Each leg of a heavy tripod has two fixed upper tubes and one lower leg that slides between them for levelling. This part ties the three together near the tubes' lower ends and locks the slide, by hand and without tools.

Datum: the part's top face, on the lower leg's axis.

- Lower leg: 45 mm tube on the axis.
- Upper tubes: 52 mm, with axes 91.4 mm to each side at the datum, leaning 3° inward going down. They stay fixed for good.
- Spreader link: 6 mm thick, 20 mm wide, on an M6 pin 44 mm from the axis toward the tripod's centre and 25 mm down. It swings as the leg folds.

The leg carries up to 370 N and the link pulls with up to 500 N. Expect mud, frost and gloved hands. Quantity: 75 a year.

One milled piece of 6061-T6 does all three jobs. The upper tubes are bonded in 52.3 mm bores cut at their 3° lean. Over the 50 mm height a bore wanders 2.6 mm, so each boss is centred at half height, and its wall stays about 4 mm at both ends.

The lower leg runs in a 45.4 mm bore with a wall of almost 5 mm. A 6.5 mm slit opens that ring on the side away from the tripod's centre, and an M8 hand lever through two lugs draws it shut. Webs 12 mm thick join the ring to the tube bosses.

On the other side a fork takes the link in a 6.5 mm slot, 0.25 mm clear on each face, between cheeks of 5.75 mm. Slit and fork run the full height, so each can be milled from both ends.

The model, in build123d:

```python
"""Leg clamp. Joins a pair of tubes."""

import math
from build123d import *

LEAD_IN = 0.5  # chamfer on turned corners and on the mouths of seats
PITCH = {2.5: 0.45, 3: 0.5, 4: 0.7, 5: 0.8, 6: 1, 8: 1.25, 10: 1.5, 12: 1.75, 16: 2}
CLEARANCE = {2.5: 2.9, 3: 3.4, 4: 4.5, 5: 5.5, 6: 6.6, 8: 9, 10: 11, 16: 17.5}
CAP_HEAD = {2.5: 4.5, 3: 5.5, 4: 7, 5: 8.5, 6: 10, 8: 13, 10: 16, 16: 24}
TOE_IN = 3
YOKE_FOOT = 74
TUBE_D = 52
TUBE_X = 119
GLUE_GAP, SLIDE_GAP = 0.3, 0.4  # on the diameter of a drawn tube, in a bonded socket and in a clamp that lets it slide
CLAMP_AT, CLAMP_H, CLAMP_WALL, CLAMP_SLIT, CLAMP_LUG = 600, 50, 4, 6.5, 15
CLAMP_LEVER = (-40, -25)
SHIN_D = 45
CLAMP_PIN = (44, -25)
CLAMP_TUBE_X = TUBE_X - (CLAMP_AT - YOKE_FOOT) * math.tan(math.radians(TOE_IN))
WAYS = {"+x": (1, 0, 0), "-x": (-1, 0, 0), "+y": (0, 1, 0), "-y": (0, -1, 0), "+z": (0, 0, 1), "-z": (0, 0, -1)}


def spots(way, level, points):
    """Places on the face that looks that way, at that level; points give the other two coordinates in order."""
    k = "xyz".index(way[1])
    return [Location(Plane((*p[:k], level, *p[k:]), z_dir=WAYS[way])) for p in points]


def outline(*corners):
    """A face through corners (u, v) or (u, v, radius)."""
    points, edges, ends = [Vector(c[0], c[1]) for c in corners], [], []
    for k, point in enumerate(points):
        a, b = (points[k - 1] - point).normalized(), (points[(k + 1) % len(points)] - point).normalized()
        radius, half = corners[k][2] if len(corners[k]) > 2 else 0, math.acos(a.dot(b)) / 2
        ends.append((point + a * radius / math.tan(half), point + b * radius / math.tan(half)))
        if radius:
            edges.append(Edge.make_three_point_arc(ends[k][0], point + (a + b).normalized() * radius * (1 / math.sin(half) - 1), ends[k][1]))
    edges += [Edge.make_line(ends[k - 1][1], ends[k][0]) for k in range(len(ends)) if (ends[k - 1][1] - ends[k][0]).length > 1e-6]
    face = Face(Wire(edges))
    return face if face.normal_at().Z > 0 else -face


def box_face(u0, u1, v0, v1, radius=0):
    return outline(*((u, v, radius) for u, v in ((u0, v0), (u1, v0), (u1, v1), (u0, v1))))


def rounded(sketch, outer=0, inner=0):
    """The faces of a sketch with their outer and their inner corners rounded."""
    done = []
    for face in sketch.faces():
        for radius, wanted in ((outer, True), (inner, False)):
            picked = []
            for vertex in face.vertices() if radius else ():
                at = Vector(vertex)
                ways = [(e % 0) if (e @ 0 - at).length < 1e-4 else -(e % 1) for e in face.edges() if min((e @ t - at).length for t in (0, 1)) < 1e-4]
                if len(ways) == 2 and ways[0].dot(ways[1]) > -0.999 and face.is_inside(at + (ways[0] + ways[1]).normalized() * 0.1) == wanted:
                    picked.append(vertex)
            face = face.fillet_2d(radius, picked) if picked else face
        done.append(face)
    return Sketch() + done


def cut_holes(places, steps):
    """Takes a stepped hole, given by (r, depth) from its mouth down, out of the open part at each place."""
    cutter = Solid.revolve(Plane.XZ * outline((0, 0), *((r, -depth) for r, depth in steps), (0, -steps[-1][1])), 360, Axis.Z)
    add([place * cutter for place in places], mode=Mode.SUBTRACT)


def drilled(places, d, depth):
    cut_holes(places, [(d / 2, 0), (d / 2, depth)])


def seated(places, d, depth):
    """A bore for a pilot, dowel or bearing, with its lead-in."""
    cut_holes(places, [(d / 2 + LEAD_IN, 0), (d / 2, LEAD_IN), (d / 2, depth)])


def tapped(places, d, depth, blind=False):
    """A blind thread has three pitches of tap drill under it."""
    core = (d - PITCH[d]) / 2
    cut_holes(places, [(d / 2, 0), (d / 2, depth)] + blind * [(core, depth), (core, depth + 3 * PITCH[d])])


def cleared(places, d, depth, head_depth=0):
    """A clearance hole, counterbored for a socket head if that has a depth."""
    head = [((CAP_HEAD[d] + 1) / 2, 0), ((CAP_HEAD[d] + 1) / 2, head_depth)] if head_depth else []
    cut_holes(places, head + [(CLEARANCE[d] / 2, head_depth), (CLEARANCE[d] / 2, depth)])


def discs(points, d):
    return [Face(Wire.make_circle(d / 2, Plane((*p, 0)))) for p in points]


boss = TUBE_D / 2 + CLAMP_WALL + 1.5
plan = (Circle(SHIN_D / 2 + CLAMP_WALL + 1) + discs([(side * (CLAMP_TUBE_X - 1.3), 0) for side in (-1, 1)], 2 * boss)
        + box_face(-CLAMP_TUBE_X, CLAMP_TUBE_X, -6, 6) + box_face(-CLAMP_LUG, CLAMP_LUG, CLAMP_LEVER[0] - 10, 0) + box_face(-9, 9, 0, CLAMP_PIN[0] + 9))
plan = rounded(plan, 2, 6.5)
with BuildPart() as clamp:
    extrude(plan, CLAMP_H, dir=(0, 0, -1))
    seated(spots("+z", 0, [(0, 0)]), SHIN_D + SLIDE_GAP, CLAMP_H)
    extrude([box_face(-CLAMP_SLIT / 2, CLAMP_SLIT / 2, -60, -SHIN_D / 2 + 2)], -CLAMP_H, mode=Mode.SUBTRACT)
    extrude(box_face(-CLAMP_SLIT / 2, CLAMP_SLIT / 2, CLAMP_PIN[0] - 16, 70, 3.2), -CLAMP_H, mode=Mode.SUBTRACT)
    for side in (-1, 1):
        drilled([Pos(side * CLAMP_TUBE_X, 0, 0) * Rot(0, side * TOE_IN, 0) * Pos(Z=5)], TUBE_D + GLUE_GAP, CLAMP_H + 10)
    cleared(spots("+x", CLAMP_LUG, [CLAMP_LEVER]), 8, CLAMP_LUG)
    tapped(spots("+x", 0, [CLAMP_LEVER]), 8, CLAMP_LUG)
    cleared(spots("+x", 9, [CLAMP_PIN]), 6, 18)

result = clamp.part
```
